The first of two counter-rotating stages in a 40 mm fan needs its bladed wheel. Heights are along the shaft from the seam between the stages; air enters at the top.

Requirements:
- It is fixed for life to a bought motor's steel cup, 18.4 mm outside, from 6 to 28.6 mm, closed at the top by a 1 mm end. Three 2 mm holes pass through that end on a 5 mm radius.
- Speed 15,800 rpm, anticlockwise seen from the top.
- The housing's bore is 37.4 mm at the seam and widens by 0.6° a side; tip gap 0.3 to 0.7 mm.
- Fixed webs and the motor's driver reach up to 5 mm.
- A guard with 6 mm square openings has its outer face at 34 mm; blades must stay 5 mm or more from that face.
- Balance must be correctable in two planes.
- Air up to 60 °C, UL 94 V-0.
- Yearly need: 100,000.

At 15,800 rpm a glued or pressed joint is one more thing that can creep, so the wheel is moulded directly over the steel cup. The resin flows through the cup's three holes and under its rim, which locks it against turning and pulling off. It is glass-filled PBT, V0, which stays stiff in warm air.

Five cambered blades each wrap about 54° of their 72° share. Seen along the shaft they do not overlap, so the tool opens straight without slides. They run from 5.5 to 28.6 mm, which leaves 5.4 mm to the guard's outer face.

The tips are 36.8 mm across. With the housing's draft the gap is 0.36 mm at the bottom and 0.60 mm at the top. The hub tapers from 21.8 to 21 mm above the blades, and the other way under them.

Twelve shallow pockets in the nose take balancing putty. The lip under the cup's rim gives the second plane.

The model, in FreeCAD:

```python
"""Inlet impeller."""

from math import radians, tan

import FreeCAD as App
import Part
from FreeCAD import Vector

FAN_L = 56
SEAM_Y = 23
CASE_L = FAN_L - SEAM_Y
BORE = 37.4
SHAFT = 3
CUP, CUP_BORE, CUP_Z, CUP_T, CUP_LIP, CUP_KEY, KEY_R = 18.4, 14.8, 6, 1, 0.5, 2, 5
HUB, HUB_Z, HUB_END, HUB_WALL, HUB_LEAN, TIP = 21, 5.5, 3, 1.4, 0.4, 36.8
PUTTY, PUTTY_R, PUTTY_COUNT = (2.4, 0.6), 7.5, 12
BLADES, BLADE_T, SHUT_OFF = (5, 27, 0.27), (1.1, 0.07), 1.2  # count, half angle, camber
HUB_TOP = CASE_L - HUB_END


def cylinder(radius, height, z, x=0):
    return Part.makeCylinder(radius, height, Vector(x, 0, z))


def cone(r0, r1, height, z):
    return Part.makeCone(r0, r1, height, Vector(0, 0, z))


def polar(shape, count):
    return [shape.rotated(Vector(0, 0, 0), Vector(0, 0, 1), 360 * k / count) for k in range(count)]


def bezier(points):
    curve = Part.BezierCurve()
    curve.setPoles(points)
    return curve.toShape()


def blade_loft(reach, envelope, under=False):
    """The blades out to reach, cambered and ruled by radial lines; or the room under them, which the mould's core fills.
    Both are trimmed to the envelope."""
    low, high = HUB_Z, HUB_TOP - HUB_WALL
    count, half_angle, camber = BLADES
    sections = []
    for x in (HUB / 4, reach):
        w, t = x * tan(radians(half_angle)), (BLADE_T[0] + BLADE_T[1] * x) / 2

        def chord(shift):
            return [
                Vector(x, shift - w, low),
                Vector(x, shift, (low + high) / 2 + camber * (high - low)),
                Vector(x, shift + w, high),
            ]

        if under:
            curve = chord(0)
            top = Vector(x, w + 1.2 * t, high)
            bottom = Vector(x, w + 1.2 * t + SHUT_OFF, low)
            edges = [
                bezier(curve),
                Part.makeLine(curve[-1], top),
                Part.makeLine(top, bottom),
                Part.makeLine(bottom, curve[0]),
            ]
        else:
            back, front = chord(-t), chord(t)
            edges = [
                bezier(back),
                Part.makeLine(back[-1], front[-1]),
                bezier(front[::-1]),
                Part.makeLine(front[0], back[0]),
            ]
        sections.append(Part.Wire(edges))
    # the envelope's seam is turned away from the blade, so that its tip stays one face
    envelope = envelope.rotated(Vector(0, 0, 0), Vector(0, 0, 1), 180)
    blade = Part.makeLoft(sections, True, True).common(envelope)
    return polar(blade, count)


def make_impeller():
    """Moulded over the rotor's cup, round its rim and through its keys. The hub is drafted both ways from the blades"""
    length = HUB_TOP - HUB_Z
    pads = blade_loft(
        TIP / 2,
        cone(HUB / 2 + HUB_LEAN + 0.1, HUB / 2 + 2 * HUB_LEAN + 0.1, length + 1, HUB_Z - 1),
        under=True,
    )
    putty = polar(cylinder(PUTTY[0] / 2, PUTTY[1], HUB_TOP - PUTTY[1], PUTTY_R), PUTTY_COUNT)
    hub = cone(HUB / 2 + HUB_LEAN, HUB / 2, length, HUB_Z)
    hub = hub.makeFillet(1, [e for e in hub.Edges if e.BoundBox.ZMin > HUB_TOP - 0.1])
    impeller = hub.multiFuse(blade_loft(BORE / 2, cylinder(TIP / 2, FAN_L, 0)))
    impeller = impeller.multiFuse(pads)
    impeller = impeller.cut(cylinder(CUP / 2 - CUP_LIP, length - HUB_WALL - CUP_T, HUB_Z))
    impeller = impeller.cut(make_motor_rotor())
    impeller = impeller.cut(Part.makeCompound(putty))  # balancing putty goes here and inside the rim's lip
    return impeller.removeSplitter()


def make_motor_rotor():
    """Cup, magnet and shaft; the shaft goes through the stator's bearings and takes the motor's clip at the seam."""
    top = HUB_TOP - HUB_WALL
    keys = polar(cylinder(CUP_KEY / 2, FAN_L, 0, KEY_R), 3)
    rotor = cylinder(CUP / 2, top - CUP_Z, CUP_Z)
    rotor = rotor.cut(cylinder(CUP_BORE / 2, top - CUP_Z - CUP_T, CUP_Z))
    rotor = rotor.cut(Part.makeCompound(keys))
    return rotor.fuse(cylinder(SHAFT / 2, top - 1, 1)).removeSplitter()


result = make_impeller()
Part.show(result)
```
